This is the pressure head of a milk pump: 200 bar in use, 280 bar at the relief valve, 45 °C, milk and detergent. Datum: plunger axis and mounting face; x right, y up, z forward.

- The 6 mm plunger's tip moves from z 5 to 58.
- The block behind has a 24 mm seat, 8 deep, and M5 threads at (±20, ±10).
- A 6 x 13 x 4 rod seal sits at z 0 to 4. Behind it, a 13 mm guide, 8 long, bottoms in the seat.
- From the front: inlet valve at (0, -6), outlet valve at (0, 18), both M10 x 1 with a flat floor 9.5 deep; M3 cover screws at (±20, 0).
- Relief valve from the right, bleed from the top: M6, flat floor 8.5 deep.
- From behind: a 6 x 50 heater at (-20, 0).

The head passes a 62 mm wall hole. Sixty a year.

Milk, detergent and pressure point to 316 stainless. The head is turned to 60 mm diameter and 74 mm length, ported on the mill, drilled in a jig and passivated.

A 23.97 mm spigot centres it in the block. It is 7.8 mm long, 0.2 mm short of the seat's floor, so the guide bottoms and not the spigot.

The 6.3 mm barrel ends at z 58.5, 0.5 mm past the plunger. A 2 mm cross passage there joins both valves and runs up to the bleed, so air leaves at the highest point.

At 280 bar the 13 mm seal bore pushes the head off with 133 mm² x 28 MPa = 3.7 kN, or 930 N on each M5 screw. Counting only the steel out to the heater bore, the hoop stress at the seal is about 38 MPa. Crossing passages may treble such a stress locally, still below 316's yield of about 205 MPa.

The model, in build123d:

```python
"""Pump head, in the brief's axes. The directions are named for a head that stands on its mounting face: UP is forward, and FRONT is down."""

import math
from build123d import *

UP = (0, 0, 1)
DOWN = (0, 0, -1)
LEFT = (-1, 0, 0)
FRONT = (0, -1, 0)
PITCH = {2: 0.4, 2.5: 0.45, 3: 0.5, 4: 0.7, 5: 0.8, 6: 1, 8: 1.25, 10: 1, 12: 1.5}  # M10 and M12 are fine threads
CLEAR = {2: 2.4, 2.5: 2.9, 3: 3.4, 4: 4.5, 5: 5.5, 6: 6.6}
LEAD_IN = 0.5
PORT, PORT_GRIP, PORT_FLOOR = 6, 5, 8.5  # M6 flat-bottomed port: the thread of what screws in, and the floor that its washer seals on


def grid(dx, dy, x=0, y=0):
    """The corners of a dx by dy pattern about (x, y); two points if either is 0."""
    return [(x + i, y + j) for i in sorted({-dx / 2, dx / 2}) for j in sorted({-dy / 2, dy / 2})]


def level(points, z):
    """Plan points (x, y) at the height z."""
    return [(x, y, z) for x, y in points]


HEAD_D = 60
HEAD_L = 74
HOMOGENIZER_Z = 18
CHECK_Z = -6
JACKET_HOLES = grid(40, 0)
PLUNGER_D = 6
HEAD_SCREWS = grid(40, 20)
HEAD_SINK = 24
SPIGOT_D = 24
GUIDE_L = 8
SEAL_D = 13
SEAL_L = 4
GALLERY_Z, HEAD_HEATER = 58.5, (-20, 0)  # the barrel ends in the cross passage to the valves, 0.5 beyond the plunger's stroke


def revolved(steps):
    """The solid about Z whose diameter follows the steps (d, z)."""
    points = [(0, steps[0][1])] * bool(steps[0][0]) + [(d / 2, z) for d, z in steps] + [(0, steps[-1][1])] * bool(steps[-1][0])
    return Solid.revolve(Face(Wire.make_polygon([(r, 0, z) for r, z in points])), 360, Axis.Z)


def turned(*steps):
    """Revolves the outline (d, z), listed from the bottom up."""
    add(revolved(steps))


def chamfered(d, z0, z1, c=LEAD_IN):
    """The steps of a plain round with both ends chamfered."""
    return (d - 2 * c, z0), (d, z0 + c), (d, z1 - c), (d - 2 * c, z1)


def bore(kind, d, depth, way, points, steps, **more):
    """Cuts a hole of the outline steps at each point; kind, d, depth and the rest only describe it."""
    cutter = revolved(steps)
    add([(Plane(point, z_dir=way).location * cutter) for point in points], mode=Mode.SUBTRACT)


def point_of(d):
    """The height of a 140 degree drill point."""
    return d / 2 * math.tan(math.radians(20))


def drill(d, depth, way, points, blind=False):
    bore("drill", d, depth, way, points, [(d, 0), (d, depth)] + [(0, depth + point_of(d))] * blind, blind=blind)


def recess(d, depth, way, points):
    """A flat-bottomed counterbore."""
    bore("recess", d, depth, way, points, [(d, 0), (d, depth)], blind=True)


def seat(d, depth, way, points, blind=True, lead=LEAD_IN, flat=False):
    """A reamed or bored H7 seat with its lead-in; a small blind one ends in its drilled pilot, unless it is bored flat."""
    steps = [(d + 2 * lead, 0)] * bool(lead) + [(d, lead), (d, depth)]
    if blind and d <= 12 and not flat:
        steps += [(d - 0.2, depth), (d - 0.2, depth + 0.6), (0, depth + 0.6 + point_of(d - 0.2))]
    bore("seat", d, depth, way, points, steps, blind=blind, lead=lead, flat=flat)


def tap(m, depth, way, points, blind=False, flat=False):
    """A metric thread; a blind one is cut 1.5 pitches past the screw's depth, and drilled 2 pitches further, to a point or flat."""
    core = m - PITCH[m]
    depth += 1.5 * PITCH[m] * blind
    run_out = [(core, depth), (core, depth + 2 * PITCH[m]), (0, depth + 2 * PITCH[m] + point_of(core) * (not flat))]
    bore("tap", m, depth, way, points, [(m, 0), (m, depth)] + run_out * blind, blind=blind, flat=flat)


def port(depth, way, points, d=1.5):
    """A flat-bottomed tube port and the passage behind it."""
    tap(PORT, PORT_GRIP, way, points, blind=True, flat=True)
    drill(d, depth - PORT_FLOOR, way, [tuple(Vector(point) + Vector(way) * PORT_FLOOR) for point in points], blind=True)


spigot = 0.2 - GUIDE_L
with BuildPart() as head:
    turned((SPIGOT_D - 1.03, spigot), (SPIGOT_D - 0.03, spigot + 0.5), (SPIGOT_D - 0.03, 0), *chamfered(HEAD_D, 0, HEAD_L))
    drill(PLUNGER_D + 0.3, GALLERY_Z - spigot, UP, [(0, 0, spigot)], blind=True)
    seat(SEAL_D, SEAL_L - spigot, UP, [(0, 0, spigot)])  # the seal, and behind it the guide
    recess(9, HEAD_SINK, DOWN, level(HEAD_SCREWS, HEAD_L))
    drill(CLEAR[5], HEAD_L - HEAD_SINK, UP, level(HEAD_SCREWS, 0))
    drill(6, 50, UP, level([HEAD_HEATER], 0), blind=True)
    tap(10, 6, DOWN, [(0, HOMOGENIZER_Z, HEAD_L), (0, CHECK_Z, HEAD_L)], blind=True, flat=True)
    drill(1.5, HEAD_L - GALLERY_Z, DOWN, [(0, HOMOGENIZER_Z, HEAD_L), (0, CHECK_Z, HEAD_L)], blind=True)
    port(HEAD_D / 2 - CHECK_Z + 0.5, FRONT, [(0, HEAD_D / 2, GALLERY_Z)], d=2)  # the highest point: air leaves here
    port(HEAD_D / 2 - 1, LEFT, [(HEAD_D / 2, 0, GALLERY_Z)], d=2)  # for the relief valve
    tap(3, 6, DOWN, level(JACKET_HOLES, HEAD_L), blind=True)

result = head.part
```
